The fitter reads a swivel drive's angle on this drum, which turns with the shaft and shields the end stops. Heights count from the steel disc it sits on.

- Disc: a hub of 25 mm diameter, 5 mm high, centres the drum; M3 threads at a radius of 15.8 mm, every 120 degrees from the key.
- Two dogs stand on the disc, from 19.4 to 36.5 mm radius, and can be moved anywhere from 23 to 153 degrees either side of the key.
- A fixed stop block hangs in from above, out to a radius of 38 mm, with a rounded root at 19 mm height, where the housing begins.
- Outside, steel cams pass at a radius of 41.2 mm.
- Two trim screws, 11 mm up, need a key from outside when the shaft is at mid swing; they then lie opposite the shaft's key.

Show 92 degrees each way from the key, against a fixed pointer. 10,000 a year, no printing.

Between the stop block at 38 mm and the cams at 41.2 there is room for one thin wall. It is 2 mm thick at the rim, with an outer radius of 41 mm at the foot and 0.6 degrees of draft. It rises 18.2 mm and ends 0.8 mm below the housing. A 0.6 mm chamfer inside the rim clears the block's rounded root.

Injection moulding in PA6-GF30 forms the scale with the wall, so nothing is printed or engraved. V grooves stand every 2 degrees up to 94 each way, with a longer one at every tenth degree. They run out at the rim, so the drum leaves the mould without slides for them.

The floor, 2.4 mm thick, has two curved openings with 0.4 mm of radial clearance to the dogs, which therefore stand directly on steel. One hatch of 24 x 7 mm opposite the key serves both trim screws, and is the only opening that needs a slide.

CAD program (CadQuery, mm):

```python
"""Scale drum, standing on the disc at z = 0 with the key along +x. DRUM_TOP and the constants ending in _Z count from 17 mm below the disc's face."""

import math
import cadquery as cq

SWING = 184
LEAD_IN = 0.4
M3_CLEAR = 3.4
MOULD_DRAFT = 0.6
CAM_SET, CAM_TRAVEL = 42, SWING / 2  # each cam's angle from the key at full swing, and how far it can be moved
CAM_Z = 9
CAM_PLATE_T = 4
DISC_T = 4
DISC_HUB_D = 25
DOG_R0 = 19.4
DOG_R1 = 36.5
STOP_Z = 28
DRUM_R, DRUM_WALL, DRUM_PLAY = 41, 2, 0.1
DRUM_CHAMFER = 0.6  # inside its rim; it clears the root of the stop block
DRUM_TOP = 35.2
DRUM_FLOOR = 2.4
DRUM_GAP = 0.4
DRUM_OVERRUN = 20.5
DRUM_SCREW_R = 15.8
HATCH_W, HATCH_H = 24, 7  # across from the key; at mid stroke, which every swing takes in, both fine screws lie behind it
TICK_STEP, TICK_END, TICK_W, TICK_DEPTH, TICK_LONG_Z, TICK_SHORT_Z = 2, 94, 0.5, 0.3, 28.5, 31.2
DISC_Z = CAM_Z + CAM_PLATE_T
DRUM_Z = DISC_Z + DISC_T


def tan(degrees):
    return math.tan(math.radians(degrees))


def polar(r, degrees):
    return r * math.cos(math.radians(degrees)), r * math.sin(math.radians(degrees))


def turned(*points):
    """A solid of revolution about z from (radius, height) corners."""
    return cq.Workplane("XZ").polyline(points).close().revolve(360, (0, 0, 0), (0, 1, 0))


def sector(r0, r1, start, end):
    middle = (start + end) / 2
    return (
        cq.Workplane("XY")
        .moveTo(*polar(r0, start))
        .threePointArc(polar(r0, middle), polar(r0, end))
        .lineTo(*polar(r1, end))
        .threePointArc(polar(r1, middle), polar(r1, start))
        .close()
    )


def tracks(r0, r1, overrun, corner_r, height):
    """Two arcs, one along the travel of each cam."""
    return (
        sector(r0, r1, CAM_SET - overrun, CAM_SET + CAM_TRAVEL + overrun)
        .extrude(height)
        .edges("|Z")
        .fillet(corner_r)
        .mirror("XZ", union=True)
    )


def drum_screw_places():
    return [polar(DRUM_SCREW_R, 120 * k) for k in range(3)]


def tick(z):
    """A V groove from height z up to the drum's rim; it leans with the wall and widens for its draft."""
    outlines = []
    for at, grow in ((z, 0), (DRUM_TOP, (DRUM_TOP - z) * tan(MOULD_DRAFT))):
        height = at - DRUM_Z
        root = DRUM_R - height * tan(MOULD_DRAFT) - TICK_DEPTH - grow
        mouth, half = root + 1.5 * TICK_DEPTH + grow, 0.75 * TICK_W + grow
        corners = [cq.Vector(root, 0, height), cq.Vector(mouth, -half, height), cq.Vector(mouth, half, height)]
        outlines.append(cq.Wire.makePolygon(corners, close=True))
    return cq.Solid.makeLoft(outlines, True)


def hatch():
    """The opening in the drum's wall for the keys of the fine screws."""
    return (
        cq.Workplane("YZ", origin=(-DRUM_R - 1, 0, STOP_Z - DRUM_Z))
        .placeSketch(cq.Sketch().rect(HATCH_W, HATCH_H).vertices().fillet(1.5))
        .extrude(3 * DRUM_WALL, taper=2 * MOULD_DRAFT)
    )


high, floor, lean, hub = DRUM_TOP - DRUM_Z, DRUM_FLOOR, tan(MOULD_DRAFT), DISC_HUB_D / 2 + DRUM_PLAY
inner = DRUM_R - DRUM_WALL - high * lean
drum = (
    turned((hub, LEAD_IN), (hub + LEAD_IN, 0), (DRUM_R, 0), (DRUM_R - high * lean, high), (inner, high),
           (inner - (high - floor) * lean, floor), (hub, floor))
    .faces(">Z")
    .edges(cq.selectors.RadiusNthSelector(0))
    .chamfer(DRUM_CHAMFER)
    .edges("%CIRCLE")
    .filter(lambda e: abs(e.Center().z - floor) < 0.01 and e.radius() > hub + 1)
    .fillet(0.5)
)
drum = drum.cut(tracks(DOG_R0 - DRUM_GAP, DOG_R1 + DRUM_GAP, DRUM_OVERRUN, 1, floor))
drum = drum.cut(hatch())
drum = drum.cut(cq.Workplane("XY").pushPoints(drum_screw_places()).circle(M3_CLEAR / 2).extrude(high))

marks = range(-TICK_END, TICK_END + 1, TICK_STEP)  # degrees from the key, to either side
for z, angles in ((TICK_LONG_Z, [a for a in marks if a % 10 == 0]), (TICK_SHORT_Z, [a for a in marks if a % 10])):
    groove = tick(z)
    grooves = [groove.moved(cq.Location((0, 0, 0), (0, 0, 1), a)) for a in angles]
    drum = drum.cut(cq.Compound.makeCompound(grooves))

result = drum
```
